This is the fixed half of a drone's outrunner motor: it carries the stator outside and the shaft's bearings inside. Heights are from the mount's top face.

- Mount: 48 mm wide, its length in line with the leads' hole; a 28.1 mm bore through a 4 mm roof, and four M4 × 10 screws from below on a 40 mm circle.
- Phase leads: a 16 mm bush, 27 mm from the axis, midway between two screws.
- Bearings: 12 × 24 × 6 mm, bonded, at −6 to 0 and 19 to 25. A wave spring 1.2 mm high sits under the upper outer ring. A collar of 20.4 mm spins between them.
- Stator: 30.1 mm bore, 18 mm high, lower face at 10.5. Its coils stand out 3 mm at each end.
- Spinning bell: 80 mm across, lower edge at 8. Its hub comes down to 30.5, and a 19 mm nose on the axis to 25.5.

Peak thrust is about 150 N and peak torque 4.5 N m. Cooling air must pass through. Make 320 a year.

Bearings, stator and mount must share one axis, so the base is a single turning in 6061-T6, which also draws heat from the stator.

Both bearing seats are 24.02, for retaining compound. Between them a 21 bore clears the spinning collar by 0.3 all round. It forms the lower bearing's shoulder, and at 17.8 a ledge for the wave spring.

Outside, the stem is 30 across and 29 high, 1.5 short of the bell's hub. A 34 step seats the stator at 10.5, so the coils stay 1.5 above the flange. The bond sees little: 4.5 N m / 0.015 m over 1,700 mm² is 0.18 MPa.

The flange is 76 across and 6 thick, so each screw gets 6 of thread. A 28 pilot, 6 deep, centres it in the mount and houses the lower bearing with 2 of wall.

Nine 12 mm holes ring the flange, and the six that reach past the mount's sides let air in under the coils. They leave out the sector where the leads' 16 mm hole goes.

The part in build123d (millimetres):

```python
"""Motor base."""

import math
from build123d import *

LEAD = 0.5  # lead-in chamfer of bores and spigots
MOTOR_PCD = 40
PILOT_D = 28
PILOT_H = 6
BASE_D, BASE_T, STEM_D, STEM_H, STEP_D, STEM_BORE = 76, 6, 30, 29, 34, 21
COOL_R = 28.5
BASE_COOL_D = 12
BASE_COOL_ANGLES = range(60, 301, 30)
PHASE_R = 27
PHASE_WAY_D = 16
BEARING_OD = 24
BEARING_W = 6
SEAT_D = BEARING_OD + 0.02
BEARING_SPAN = 25
WAVE_H = 1.2
STATOR_Z = 10.5
DOWN = (Align.CENTER, Align.CENTER, Align.MAX)
CUT = Mode.SUBTRACT


def turned(point, angle):
    """A point of the plane, turned about the origin."""
    c, s = math.cos(math.radians(angle)), math.sin(math.radians(angle))
    return (point[0] * c - point[1] * s, point[0] * s + point[1] * c)


def ring_of(radius, angles):
    return [turned((radius, 0), a) for a in angles]


def facing(origin, normal):
    return Plane(origin=origin, z_dir=normal)


def bore(d, depth, lead=0):
    """A hole down from each current location, with a chamfer at its mouth."""
    Cylinder(d / 2, depth, align=DOWN, mode=CUT)
    if lead:
        Cone(d / 2, d / 2 + lead, lead, align=DOWN, mode=CUT)


def half_section(points):
    """The face that is revolved about z, from its (radius, z) corners."""
    with BuildSketch(Plane.XZ) as section:
        Polygon(*points, align=None)
    return section.sketch


MOTOR_HOLES = ring_of(MOTOR_PCD / 2, (45, 135, 225, 315))
BASE_COOL_PLACES = ring_of(COOL_R, BASE_COOL_ANGLES)
BASE_OUTSIDE = [(PILOT_D / 2 - LEAD, -PILOT_H), (PILOT_D / 2, LEAD - PILOT_H), (PILOT_D / 2, 0), (BASE_D / 2 - LEAD, 0), (BASE_D / 2, LEAD), (BASE_D / 2, BASE_T),
                (STEP_D / 2, BASE_T), (STEP_D / 2, STATOR_Z), (STEM_D / 2, STATOR_Z), (STEM_D / 2, STEM_H - LEAD), (STEM_D / 2 - LEAD, STEM_H)]
BEARING_Z = (-PILOT_H, BEARING_SPAN - PILOT_H)
WAVE_Z = BEARING_Z[1] - WAVE_H

with BuildPart() as base:
    revolve(half_section([(STEM_BORE / 2, -PILOT_H), *BASE_OUTSIDE, (STEM_BORE / 2, STEM_H)]), Axis.Z)
    for mouth, depth in ((STEM_H, STEM_H - WAVE_Z), (-PILOT_H, BEARING_W)):  # seats of two 6901 bearings
        with Locations(facing((0, 0, mouth), (0, 0, mouth))):
            bore(SEAT_D, depth, LEAD)
    with Locations((0, 0, BASE_T)):
        with Locations(*MOTOR_HOLES):
            bore(4, BASE_T)
        with Locations(*BASE_COOL_PLACES):
            bore(BASE_COOL_D, BASE_T)
        with Locations((PHASE_R, 0)):
            bore(PHASE_WAY_D, BASE_T)

result = base.part
```
